The operator of a glass engraver needs a shelf for keyboard and mouse, with a monitor standing behind them on a VESA 100 pattern (four M4 screws, 100 mm square). The shelf rests on a 6 mm steel flange at the top of a swinging arm; from the arm's axis, six M5 studs join them, four at ±225 mm across and ±30 mm fore and aft, and two on the centre line at ±100 mm. A rim of 2 mm sheet, 68 mm deep, is welded under the shelf's front and side edges, flush with them. A hand may push the monitor with 50 N, and the machine's moving head passes 355 mm to the left of the axis when the shelf stands square to the machine; 30 are needed a year, for a dusty workshop.

Shelf and monitor rest are one piece of 3 mm DC01, laser-cut and bent once, so there is no joint to work loose. It is painted.

The shelf is 600 mm wide, 300 mm each side of the axis, and so stays 55 mm clear of the head. It reaches 175 mm forward in a shallow bow of 700 mm radius, with its front corners rounded to 40 mm, since people brush past. The two rear corners stand out 75 mm beside the monitor rest, where square ones could hurt a passer-by, so they are rounded to 10 mm. The rim's designer is asked to end the rim 10 mm short of the back edge, or it would stand out under the rounding, and to round its own square lower rear corners to 10 mm too.

At the back a 450 mm wide rest rises 350 mm, tapering to a round top, and leans back 5° for viewing. The VESA holes are centred about 243 mm above the shelf's underside. A push of 50 N there bends the root with 12,150 N mm; its section modulus is 450 x 3² / 6 = 675 mm³, so the stress is 18 MPa.

Six 5 mm holes take studs pressed in from above, so the flange is bolted from below and the top stays nearly flat.

The model, in build123d, without the rim, which is a piece of its own:

```python
"""Tray. Keyboard shelf with its tapered monitor rest; the underside is z = 0."""

import math
from build123d import *

BRACKET_T = 2
TRAY_T = 3
TRAY_W = 600
TRAY_BACK = 170
TRAY_FRONT = -175
TRAY_BOW = 700
TRAY_CORNER = 40
TRAY_REAR_CORNER = 10  # beside the monitor rest; the rim must end where this rounding begins
REST_W, REST_H, REST_R, REST_LEAN, VESA_Z = 450, 350, 110, 5, 220
TRAY_STUDS = [(x, y) for x in (-225, 225) for y in (-30, 30)] + [(0, -100), (0, 100)]
CLEAR = {3: 3.4, 4: 4.5, 5: 5.5, 6: 6.6, 8: 9, 10: 11, 12: 13.5, 16: 17.5, 20: 22}
WAYS = {"+X": (1, 0, 0), "-X": (-1, 0, 0), "+Y": (0, 1, 0), "-Y": (0, -1, 0), "+Z": (0, 0, 1), "-Z": (0, 0, -1)}
DOWN = (Align.CENTER, Align.CENTER, Align.MAX)
CUT = Mode.SUBTRACT


def frame(origin, z, x=None):
    """A place whose z axis, and x axis if given, point the named ways."""
    return Plane(origin, WAYS[x or ("+Y" if z[1] == "X" else "+X")], WAYS[z]).location


def on(way, level, points=((0, 0),)):
    """Places on the face that looks this way; the points give the two other coordinates, in x, y, z order."""
    k = "XYZ".index(way[1])
    return [frame((*p[:k], level, *p[k:]), way) for p in points]


def about(middle, size):
    return middle - size / 2, middle + size / 2


def holes(places, d, depth):
    with Locations(places):
        Cylinder(d / 2, depth, align=DOWN, mode=CUT)


def sweep_along(section, axis, span, mode=Mode.ADD):
    """Extrudes a section, drawn in the two other coordinates, over a span of the axis."""
    plane = {"X": Plane.YZ.offset(span[0]), "Y": Plane.XZ.offset(-span[0]), "Z": Plane.XY.offset(span[0])}[axis]
    extrude(plane * section, amount=span[1] - span[0], dir=WAYS["+" + axis], mode=mode)


def folded(points, t, radii=None):
    """Section of a bent sheet: one face runs through the points, with the metal on its left."""
    p = [Vector(*q) for q in points]
    ways = [(b - a).normalized() for a, b in zip(p, p[1:])]
    left = [Vector(-w.Y, w.X) for w in ways]
    edges = [Edge.make_line(p[k], p[k] + left[k] * t) for k in (0, -1)]
    for side in (0, t):
        start = p[0] + left[0] * side
        for k in range(1, len(p) - 1):
            turn = math.atan2(ways[k - 1].cross(ways[k]).Z, ways[k - 1].dot(ways[k]))
            back = ((radii[k - 1] if radii else t) + t * (turn > 0)) * math.tan(abs(turn) / 2)
            a, b = p[k] - ways[k - 1] * back + left[k - 1] * side, p[k] + ways[k] * back + left[k] * side
            edges += [Edge.make_line(start, a), Edge.make_tangent_arc(a, ways[k - 1], b)]
            start = b
        edges.append(Edge.make_line(start, p[-1] + left[-1] * side))
    return Face(Wire(edges))


def tray_outline():
    """The rim's outer face: its corner points, and the inner radius of each bend."""
    half, turn = TRAY_W / 2, math.asin((TRAY_W / 2 - TRAY_CORNER - 5) / (TRAY_BOW - TRAY_CORNER))
    tip = TRAY_FRONT - TRAY_BOW * (1 / math.cos(turn) - 1)
    corner = tip + half * math.tan(turn)
    return [(-half, TRAY_BACK), (-half, corner), (0, tip), (half, corner), (half, TRAY_BACK)], [TRAY_CORNER - BRACKET_T, TRAY_BOW - BRACKET_T, TRAY_CORNER - BRACKET_T]


(points, radii), t = tray_outline(), TRAY_T
lean = math.radians(REST_LEAN)
root = Vector(0, TRAY_BACK + 4 * t, 0)
rest = Plane(root + Vector(0, math.sin(lean), math.cos(lean)) * 8 * t, (1, 0, 0), (0, -math.cos(lean), math.sin(lean)))
crown = Vector(0, REST_H - 8 * t - REST_R)
taper = math.acos(REST_R / math.hypot(REST_W / 2, crown.Y)) - math.atan2(crown.Y, REST_W / 2)
shoulder = crown + Vector(math.cos(taper), math.sin(taper)) * REST_R
with BuildPart() as tray:
    with BuildSketch():
        with BuildLine():
            FilletPolyline(*points, radius=[r + BRACKET_T for r in radii])
            Line(points[-1], points[0])
        make_face()
    extrude(amount=t)
    fillet(tray.edges().filter_by(Axis.Z).group_by(Axis.Y)[-1], TRAY_REAR_CORNER)
    sweep_along(folded([(TRAY_BACK, 0), (root.Y, 0), (rest.origin.Y, rest.origin.Z)], t), "X", about(0, REST_W))
    with BuildSketch(rest):
        with BuildLine():
            Polyline((-shoulder.X, shoulder.Y), (-REST_W / 2, 0), (REST_W / 2, 0), shoulder)
            ThreePointArc(shoulder, (0, crown.Y + REST_R), (-shoulder.X, shoulder.Y))
        make_face()
        with Locations((0, VESA_Z)), GridLocations(100, 100, 2, 2):
            Circle(CLEAR[4] / 2, mode=CUT)  # VESA 100
    extrude(amount=t)
    holes(on("+Z", t, TRAY_STUDS), 5, t)

result = tray.part
```
